Please design the lowest edge of a delivery robot's skirt, as a left and a right half. The datum is the floor under the middle of the drive axle: x forward, y left.

The hem above ends at z = 45. Its supplied curve passes near (259, 0), (−50, 271) and (−280, 0), with a hollow near x = 184. On the left, 4.8 mm tapping screws go up into it at (148, 208), (45, 247), (−80, 255), (−190, 219), (−263, 60) and (242, 55). An M5 head on a 10 mm washer hangs 6 mm below it at (234, 82).

A safety strip, 19 high and 8 thick, is stuck round the front from the axle forward; its lead enters at (259, 25). Castor wheels sweep 51.5 mm round (171, 105) and (−200, 130). A 50 × 22 wheel stands at (215, 0).

Keep 20 mm off the floor. The drives can push with 213 N. Yearly need: 200 halves.

A flat ring segment suits routing from 20 mm ABS plate, black right through so that scuffs stay black. It fills z = 25 to 45.

Every feature is the same from above and below, and the lead's 5 mm hole lies at mid-thickness. One half turned over therefore serves the other side, and there is only one piece to make.

Ahead of the axle the edge follows the hem, to back the strip. Behind it the edge stands 8 mm proud, so strip and bumper make one line. The hollow near x = 184 is rounded to 60 mm, so that the strip can lie against it.

Reliefs of 54 mm radius clear the castors by 2.5 mm, and a 56 × 36 mm pocket, shared by the halves, clears the small wheel. An 11 mm hole passes the M5 washer. Six 5.5 mm holes take the tapping screws.

The model, in CadQuery:

```python
"""Bumper. The left half, set back in front for the contact strip; turned over, it is the right half. Here z = 0 is its underside, 25 above the floor."""

import math
import cadquery as cq

GLUE = 0.1  # each half stops so far short of the middle
BAND = 110  # half the width between the two blue sides
LINER_T = 6
RIM = BAND + LINER_T  # a side shell's trimmed edge
BUMPER_Z, SILL_Z, HEM_Z = 25, 45, 85
CROWN_X = -50  # where the body is widest
CAPE = [(30, 184, 210, 274, -283), (190, 184, 209, 274, -279), (330, 184, 208, 270, -268), (460, 184, 202, 256, -240),
        (580, 184, 186, 220, -197), (690, 184, 148, 171, -145), (790, 186, 140, 158, -143), (880, 190, 137, 152, -153),
        (955, 187, 135, 149, -168), (1002, 165, 135, 149, -176), (1028, 130, 135, 149, -179), (1030, 106, 114, 128, -159),
        (1032, 80, 84, 98, -130), (1035, 50, 60, 70, -80)]
APRON_X = 184  # the skirt front's trimmed edge
APRON = [(20, 261, 189), (190, 260, 188), (330, 257, 184), (460, 253, 181), (580, 242, 170), (660, 222, 130), (720, 214, 112)]
CLEAR = {3: 3.4, 4: 4.5, 5: 5.5, 6: 6.6}  # ISO 273 medium
HEAD_HOLE = {4: 8, 5: 10, 6: 11}  # DIN 974
CASTOR_D = 60
CASTOR_TRAIL = 21
CASTOR_PINS = [(171, 105), (-200, 130)]  # one at each corner
CASTOR_ROOM = CASTOR_TRAIL + CASTOR_D / 2 + 3
NOSE_X = 215
NOSE_D = 50
NOSE_W = 22
SILL_INSIDE = 0.9
SILL_CENTRE = -48
FRONT_SILL_W = 19
SILL_SCREWS, FRONT_SILL_SCREWS = [(148, 208), (45, 247), (-80, 255), (-190, 219), (-263, 60)], [(242, 55)]
FRONT_SILL_BOLTS = [(234, 82)]  # from below, into the base plate
BUMPER_PROUD, STRIP_X, STRIP_BEND = 8, 0, 60  # the contact strip is as thick as the bumper stands proud, and runs back to the axle on each side
STRIP_LEAD = (259, 25)  # where the contact strip's cable leaves it


def along(points, t):
    """The uniform cubic B-spline of these control points at t, from 0 to 1; it runs from the first point to the last."""
    beyond = lambda end, near: tuple(2 * a - b for a, b in zip(end, near))
    net = [beyond(*points[:2]), *points, beyond(points[-1], points[-2])]
    k = min(int(t * (len(net) - 3)), len(net) - 4)
    f = t * (len(net) - 3) - k
    weights = ((1 - f) ** 3, 3 * f**3 - 6 * f * f + 4, 1 + 3 * f * (1 + f - f * f), f**3)
    return tuple(sum(w * p[i] for w, p in zip(weights, net[k:])) / 6 for i in range(3))


def faired(cage, inset, density=4):
    """A smooth solid lofted inside a cage of rows, each running anticlockwise about the loft's way; inset: so far inside that skin."""
    nv, nu, step, wires = (len(cage) - 1) * density, (len(cage[0]) - 1) * density, 1e-4, []
    for i in range(nv + 1):
        row, ahead = ([along(column, i / nv + e) for column in zip(*cage)] for e in (0, step))
        points, outline = [], []
        for j in range(nu + 1):
            p, pu, pv = (cq.Vector(along(r, j / nu + e)) for r, e in ((row, 0), (row, step), (ahead, 0)))
            points.append(p - ((pu - p) * (1 / step)).cross((pv - p) * (1 / step)).normalized() * inset)
            outline.append(p)
        if i in (0, nv):  # the two ends stay flat
            flat = (outline[nu // 3] - outline[0]).cross(outline[2 * nu // 3] - outline[0]).normalized()
            level = (points[nu // 2] - outline[0]).dot(flat)
            points = [p - flat * ((p - outline[0]).dot(flat) - level) for p in points]
        edge = cq.Edge.makeSpline(points, parameters=list(range(nu + 1)))
        wires.append(cq.Wire.assembleEdges([edge, cq.Edge.makeLine(points[-1], points[0])]))
    return cq.Solid.makeLoft(wires)


def both_sides(half, z):
    """A level row from its left half, anticlockwise seen from above."""
    return [(x, y, z) for x, y in half] + [(x, -y, z) for x, y in half[::-1]]


def cape(inset=0.0):
    cage = []
    for z, front, corner, width, back in CAPE:
        rise, stub = (width - corner) / (0.62 * (front - CROWN_X)), min(85, corner - 50)
        cage.append(both_sides([(front + (RIM - stub) / 40, stub), (front + (RIM - corner + 28) / 40, corner - 28), (front + (RIM - corner) / 40, corner),
                                (front - 30, corner + 28 * rise), (CROWN_X + 0.38 * (front - CROWN_X), width), (CROWN_X + 0.4 * (back - CROWN_X), width),
                                (CROWN_X + 0.83 * (back - CROWN_X), 0.75 * width), (back, 0.3 * width)], z))
    return faired(cage, inset)


def apron(inset=0.0):
    cage = []
    for z, nose, width in APRON:
        bulge = nose - APRON_X
        cage.append(both_sides([(APRON_X - 0.3 * bulge, 1.11 * width), (APRON_X + 0.52 * bulge, 0.78 * width), (nose, 0.3 * width)], z))
    return faired([[(x, -y, z) for x, y, z in row] for row in cage], inset)


def level(solid, z):
    """The solid's outline at height z, laid on the floor."""
    section = cq.Face.makePlane(3000, 3000, (0, 0, z), (0, 0, 1)).intersect(solid)
    return max(section.Faces(), key=lambda f: f.Area()).moved(cq.Location((0, 0, -z)))


def hem(solid, keep, count=600):
    """Points on the left half of the solid's hem, from back to front, a little past the middle."""
    wire = level(solid, HEM_Z).outerWire()
    points = [cq.Vector(p.x, p.y, 0) for p in wire.positions([i / count for i in range(count)])]
    return sorted((p for p in points if p.y > -20 and keep(p)), key=lambda p: math.atan2(p.x - CROWN_X, p.y))


def last(holds):
    """The place between 0 and 1 up to which this holds."""
    low, high = 0.0, 1.0
    for _ in range(45):
        middle = (low + high) / 2
        if holds(middle):
            low = middle
        else:
            high = middle
    return low


def resting(edge, d, radius):
    """The centre of a circle that rests on the edge's outside at d."""
    way = edge.tangentAt(d)
    return edge.positionAt(d) + cq.Vector(-way.y, way.x, 0) * radius


def gap(point, edge):
    return cq.Vertex.makeVertex(*point.toTuple()).distance(edge)


def stretch(edge, start, end, count=120):
    """Points along the edge from start to end."""
    return [edge.positionAt(start + (end - start) * i / count) for i in range(count + 1)]


def halfway(start, end, centre, radius):
    """The middle of the arc from start to end."""
    return centre + ((start + end) * 0.5 - centre).normalized() * radius


def flat(points):
    return [(p.x, p.y) for p in points]


side_points = hem(cape(), lambda p: p.x < CROWN_X or p.y > BAND - 10)
proud_points = hem(cape(-BUMPER_PROUD), lambda p: p.x < CROWN_X or p.y > BAND - 10)
front_points = hem(apron(), lambda p: p.x > APRON_X - 20)
side, proud, front = (cq.Edge.makeSpline(points) for points in (side_points, proud_points, front_points))

# the step where the contact strip ends
STEP_R = 5
proud_end = last(lambda d: proud.positionAt(d).x < STRIP_X - 5)
side_start = last(lambda d: resting(side, d, STEP_R).x < STRIP_X - 5 + STEP_R)
step_centre = resting(side, side_start, STEP_R)
step_foot = cq.Vector(STRIP_X - 5, step_centre.y, 0)
step_middle = halfway(step_foot, side.positionAt(side_start), step_centre, STEP_R)

# the hollow between front and side, rounded for the contact strip
side_end = last(lambda d: gap(resting(side, d, STRIP_BEND), front) > STRIP_BEND)
front_start = last(lambda d: gap(resting(front, d, STRIP_BEND), side) < STRIP_BEND)
bend_end = front.positionAt(front_start)
bend_middle = halfway(side.positionAt(side_end), bend_end, resting(side, side_end, STRIP_BEND), STRIP_BEND)

side_stretch = stretch(side, side_start, side_end)
outline = (
    cq.Workplane("XY")
    .spline(flat(stretch(proud, 0, proud_end)))
    .lineTo(step_foot.x, step_foot.y)
    .threePointArc((step_middle.x, step_middle.y), (side_stretch[0].x, side_stretch[0].y))
    .spline(flat(side_stretch[1:]), includeCurrent=True)
    .threePointArc((bend_middle.x, bend_middle.y), (bend_end.x, bend_end.y))
    .spline(flat(stretch(front, front_start, 1)[1:]), includeCurrent=True)
    .close()
    .extrude(SILL_Z - BUMPER_Z)
)

inside_points = [(SILL_INSIDE * p.x + SILL_CENTRE * (1 - SILL_INSIDE), SILL_INSIDE * p.y) for p in side_points]
hem_inside = (
    cq.Workplane("XY")
    .spline(inside_points)
    .lineTo(inside_points[-1][0], inside_points[0][1])
    .close()
    .extrude(SILL_Z - BUMPER_Z)
)

front_inside_points = [(p.x - FRONT_SILL_W - 8, p.y) for p in front_points]
front_inside = (
    cq.Workplane("XY")
    .spline(front_inside_points)
    .lineTo(front_inside_points[0][0], front_inside_points[-1][1])
    .close()
    .extrude(SILL_Z - BUMPER_Z)
    .intersect(cq.Workplane("XY").box(1000, 2 * BAND, 100))
)

middle_room = cq.Workplane("XY").rect(2 * APRON_X, 2 * BAND).extrude(SILL_Z - BUMPER_Z)
castor_room = cq.Workplane("XY").pushPoints(CASTOR_PINS).circle(CASTOR_ROOM).extrude(SILL_Z - BUMPER_Z)
nose_room = (
    cq.Workplane("XY")
    .center(NOSE_X, 0)
    .rect(NOSE_D + 6, NOSE_W + 14)
    .extrude(SILL_Z - BUMPER_Z)
    .edges("|Z")
    .fillet(5)
)
right_half = cq.Workplane("XY").center(0, GLUE - 200).rect(800, 400).extrude(SILL_Z - BUMPER_Z)

screw_holes = (
    cq.Workplane("XY")
    .pushPoints(SILL_SCREWS + FRONT_SILL_SCREWS)
    .circle(CLEAR[5] / 2)
    .extrude(SILL_Z - BUMPER_Z)
)
bolt_holes = (
    cq.Workplane("XY")
    .pushPoints(FRONT_SILL_BOLTS)
    .circle(HEAD_HOLE[6] / 2)  # passes an M5 washer
    .extrude(SILL_Z - BUMPER_Z)
)
lead_hole = cq.Workplane("YZ", origin=(*STRIP_LEAD, (SILL_Z - BUMPER_Z) / 2)).circle(2.5).extrude(-35)

bumper = (
    outline.cut(hem_inside)
    .cut(front_inside)
    .cut(middle_room)
    .cut(castor_room)
    .cut(nose_room)
    .cut(right_half)
    .cut(screw_holes)
    .cut(bolt_holes)
    .cut(lead_hole)
)

result = bumper
```
